Hoses for a vacuum gripper end at a clamp beside a robot's tool flange. A bracket, held between flange and gripper, has to carry that clamp round with the tool.

- Tool flange: 100 mm across, six M8 on an 80 mm circle, with an 8 mm dowel hole on that circle midway between two of them; the gripper's 50 mm spigot must reach the flange through the bracket.
- The clamp's strap: flat steel 38 mm wide, two 5.5 mm holes 20 mm apart on its centre line, for M5 screws. It stands at 40° to the flange face. The clamp sits 70 mm beyond the outer hole and holds the hoses 34 mm off the strap.
- The bracket's angled part must stay clear of the flange's rim, and of the fixed collar behind it, which is 141 mm across and lies 12 mm back from the flange's face.
- Fitters want to choose the side on which the hoses arrive.
- A snagged hose pulls the clamp with 100 N.
- Dusty hall; 400 a year.

One piece of 4 mm S235, laser-cut and bent once, does it. The ring is 98 mm across with a 51 mm hole for the spigot.

It has twelve 8.5 mm holes where the flange has six threads. The ring can therefore be turned in steps of 30° to bring the hoses in from any side, and the gripper's dowel always finds a hole too. The neck lies midway between two holes, where no screw head gets in its way.

The bend starts 56 mm from the centre, 6 mm outside the flange's rim, and turns 40° with a 6 mm inside radius. The tab beyond it is 44 mm wide and 58 mm long, with its holes 26 and 46 mm from the bend. Leaning back toward the robot, it passes the collar's edge at 1.6 mm.

The bracket is held as far as the flange's rim. The clamp is 46 + 70 = 116 mm from the bend, which puts the hoses 126 mm out from the rim and 46 mm back, so a 100 N pull has a lever of up to 134 mm. On a section of 44 × 4 mm that gives 114 MPa, just under half the yield strength. Zinc plating keeps rust away.

The part in CadQuery (millimetres):

```python
"""Tool ring. Goes between flange and gripper; with no gripper it hangs on the hoses.

Here the tab lies flat, from the bend at y = 0 toward +y. The ring slopes up from the bend, and its upper face goes against the flange.
"""

import cadquery as cq

CLEAR = {3: 3.4, 4: 4.5, 5: 5.5, 6: 6.6, 8: 9, 10: 11, 12: 13.5, 14: 15.5}
TOOL_PILOT = 50
STRAP_SHEET = 4
STRAP_HOLES = ((0, -70), (0, -90))
RING_BEND = -116
RING_ANGLE = 40
RING_WIDTH, RING_TAB, RING_REACH, RING_OUTSIDE = 44, 58, 56, 98
RING_HOLES = (80 / 2, 15, 360, 12)  # to the tool flange's bolt circle


def ring_blank(thick):
    """The ring beyond its bend, which ends at v = 0."""
    return (
        cq.Workplane("XY", origin=(0, -RING_REACH, 0))
        .circle(RING_OUTSIDE / 2)
        .extrude(thick)
        .moveTo(0, RING_REACH - 30 / 2)
        .rect(RING_WIDTH, 30)
        .extrude(thick)
        .moveTo(0, 0)
        .circle((TOOL_PILOT + 1) / 2)
        .cutBlind(thick)
        .polarArray(*RING_HOLES)
        .circle(8.5 / 2)
        .cutBlind(thick)
    )


t = STRAP_SHEET
hinge = 2.5 * t

tab = (
    cq.Workplane("XY")
    .moveTo(0, RING_TAB / 2)
    .rect(RING_WIDTH, RING_TAB)
    .extrude(t)
    .pushPoints([(u, v - RING_BEND) for u, v in STRAP_HOLES])
    .circle(CLEAR[5] / 2)
    .cutBlind(t)
)
bend = (
    cq.Workplane("XZ")
    .moveTo(0, t / 2)
    .rect(RING_WIDTH, t)
    .revolve(RING_ANGLE, (0, hinge), (-1, hinge))
)
ring = ring_blank(t).rotate((0, 0, hinge), (1, 0, hinge), -RING_ANGLE)

result = tab.union(bend).union(ring)
```
